This part spans one end of a delivery robot's base, with two swivel casters under it and the drive electronics on top. Dry, indoors; 200 a year. Datum: top of the 3 mm steel floor plate, midway between the casters; outboard is −x.
- Casters: axes at y ±150, mounting faces 94 up, four M8 each at 61.5 × 51.5; wheels sweep an 80.5 radius; up to 420 N each.
- Two beams along x, 3 × 56, stand on the plate at y ±59 and pass through.
- Charging block: back at x −88, two M5 at y ±16, 48 up. Its lower terminal, y 0, 81 up, needs 40 either side.
- Battery tongue, 60 × 3, enters along the plate from +x.
- The floor plate has four slots for welding tabs, 20.2 along y × 3.2, at (±86.5, ±76).
- On top, M4: 120 × 70 patterns at y ±160; pairs at (73, ±46), (−57 and 1, 84), (−25 and 45, 44), (−25 and 5, 10). Board posts, M3: 110 × 78 about (−5, −62).

One channel, open downward, does both jobs: its web takes casters below and units above, and its legs lead the casters' 420 N into the floor plate. I cut it from 3 mm S235 and fold it twice. At 200 a year that needs no tool. Windows, notches and the holes for studs and nuts are all cut in the flat blank: drilling 30 holes after folding would want a jig, and a drill easily leaves them too wide for pressed-in parts. The hole nearest a bend ends 6.3 short of it, so folding leaves it round.

It is 424 long and 176 wide. Inside, 170 between the legs clears the wheels' sweep by 4.5 a side. Legs 97 high put the web's underside at 94. Four tabs, 20 wide, stand in slots of the floor plate and locate it for welding.

The legs are slotted 3.2 wide to straddle the beams. A mouth of 61 × 3.5 admits the tongue. The outboard bend is cut away over 84, down to 67 above the plate, for the terminal. Holes for pressed-in studs and nuts let each unit be fastened from its own side alone. Eight windows, 52 square, save about 0.5 kg.

The part in CadQuery (millimetres):

```python
"""Bridge. Carries the left end's casters under it and the electrics on top; its top face is z = 0."""

import cadquery as cq

CLINCH_HOLE = {4: 5.4, 5: 6.4}
FLOOR_Z = 28
FLOOR_T = 3
FLOOR_TOP = FLOOR_Z + FLOOR_T
CASTER_Y = 150
CASTER_H = 125
CASTER_BOLTS = (61.5, 51.5)
BRIDGE_W, BRIDGE_L, BRIDGE_T, BRIDGE_R = 176, 424, 3, 3
BRIDGE_TOP = CASTER_H + BRIDGE_T
BRIDGE_WINDOW, BRIDGE_WINDOW_YS, BRIDGE_WINDOW_Z = (52, 52), (-172, -106, 106, 172), 74
STUD_NOTCH, STUD_NOTCH_Z = (22, 84), 98  # in the bridge's outer bend, for the contacts' terminals
BEAM_H = 56
BEAM_Y = 59
WELD_TAB, WELD_TAB_PLAY, BRIDGE_TABS = 20, 0.2, 152  # the bridge's tabs stand in slots of the floor plate
SLED_T = 3
SLED_TONGUE = (16, 60)
SLED_PLAY = 0.5
SOCKET_AT = (73, 0)
SOCKET_HOLES = 92
UNIT_Y, UNIT_HOLES = 160, (120, 70)  # computer and motor driver
CONTACTOR_AT = (-28, 84)
CONTACTOR_HOLES = 58
FUSE_AT = (10, 44)
FUSE_HOLES = 70
DIODES_AT = (-10, 10)
DIODES_HOLES = 30
POWER_BOARD, POWER_BOARD_AT = (120, 88), (-5, -62)
BOARD_EDGE = 5
BOARD_POST_D = 4.2
BLOCK_SCREW_Y = 16
BLOCK_SCREW_Z = 79
BOTH = (1, -1)


def corners(length, width, at=(0, 0)):
    return [(at[0] + i * length / 2, at[1] + k * width / 2) for i in BOTH for k in BOTH]


def board_holes(size, at=(0, 0)):
    return corners(size[0] - 2 * BOARD_EDGE, size[1] - 2 * BOARD_EDGE, at)


CASTER_SCREWS = [p for side in BOTH for p in corners(*CASTER_BOLTS, (0, side * CASTER_Y))]
UNIT_SCREWS = ([p for side in BOTH for p in corners(*UNIT_HOLES, (0, side * UNIT_Y))] + [(SOCKET_AT[0], k * SOCKET_HOLES / 2) for k in BOTH]
               + [(at[0] + k * pitch / 2, at[1]) for at, pitch in ((CONTACTOR_AT, CONTACTOR_HOLES), (FUSE_AT, FUSE_HOLES), (DIODES_AT, DIODES_HOLES)) for k in BOTH])


def u_section(plane, width, depth, thickness, radius):
    """A folded channel: the web's outer face lies on y = 0, the legs point to +y."""
    outer = width / 2
    inner = outer - thickness
    bend = radius + thickness
    return (
        cq.Workplane(plane)
        .moveTo(-outer, depth)
        .lineTo(-outer, bend)
        .tangentArcPoint((-outer + bend, 0), relative=False)
        .lineTo(outer - bend, 0)
        .tangentArcPoint((outer, bend), relative=False)
        .lineTo(outer, depth)
        .lineTo(inner, depth)
        .lineTo(inner, bend)
        .tangentArcPoint((inner - radius, thickness), relative=False)
        .lineTo(-inner + radius, thickness)
        .tangentArcPoint((-inner, bend), relative=False)
        .lineTo(-inner, depth)
        .close()
    )


BLOCK_NUTS = [(side * BLOCK_SCREW_Y, BLOCK_SCREW_Z) for side in BOTH]
BOARD_POSTS = board_holes(POWER_BOARD, POWER_BOARD_AT)

foot = FLOOR_TOP - BRIDGE_TOP
bridge = u_section(
    cq.Plane((0, 0, 0), (1, 0, 0), (0, 1, 0)), BRIDGE_W, -foot, BRIDGE_T, BRIDGE_R
).extrude(BRIDGE_L / 2, both=True)

tabs = (
    cq.Workplane("XY", origin=(0, 0, foot))
    .pushPoints(corners(BRIDGE_W - BRIDGE_T, BRIDGE_TABS))
    .rect(BRIDGE_T, WELD_TAB)
    .extrude(-(FLOOR_T - 1))
)
bridge = bridge.union(tabs)

for places, diameter in ((CASTER_SCREWS, 8), (UNIT_SCREWS, CLINCH_HOLE[4]), (BOARD_POSTS, BOARD_POST_D)):
    bridge = bridge.cut(cq.Workplane("XY").pushPoints(places).circle(diameter / 2).extrude(-BRIDGE_T))

windows = (
    cq.Workplane("YZ")
    .pushPoints([(y, BRIDGE_WINDOW_Z - BRIDGE_TOP) for y in BRIDGE_WINDOW_YS])
    .rect(*BRIDGE_WINDOW)
    .extrude(BRIDGE_W, both=True)
    .edges("|X")
    .fillet(10)
)
block_nuts = (
    cq.Workplane("YZ")
    .pushPoints([(y, z - BRIDGE_TOP) for y, z in BLOCK_NUTS])
    .circle(CLINCH_HOLE[5] / 2)
    .extrude(-BRIDGE_W)
)
stud_notch = (
    cq.Workplane("XY")
    .center(-BRIDGE_W / 2 + STUD_NOTCH[0] / 2, 0)
    .rect(*STUD_NOTCH)
    .extrude(-(BRIDGE_TOP - STUD_NOTCH_Z))
)
beam_slots = (  # it straddles the beams
    cq.Workplane("XY", origin=(0, 0, foot))
    .pushPoints([(0, side * BEAM_Y) for side in BOTH])
    .rect(BRIDGE_W, BRIDGE_T + WELD_TAB_PLAY)
    .extrude(BEAM_H)
)
tongue_notch = (  # for the sled's tongue
    cq.Workplane("XY", origin=(BRIDGE_W / 2, 0, foot))
    .rect(2 * BRIDGE_T, SLED_TONGUE[1] + 2 * SLED_PLAY)
    .extrude(SLED_T + SLED_PLAY)
)
bridge = bridge.cut(windows).cut(block_nuts).cut(stud_notch).cut(beam_slots).cut(tongue_notch)

result = bridge
```
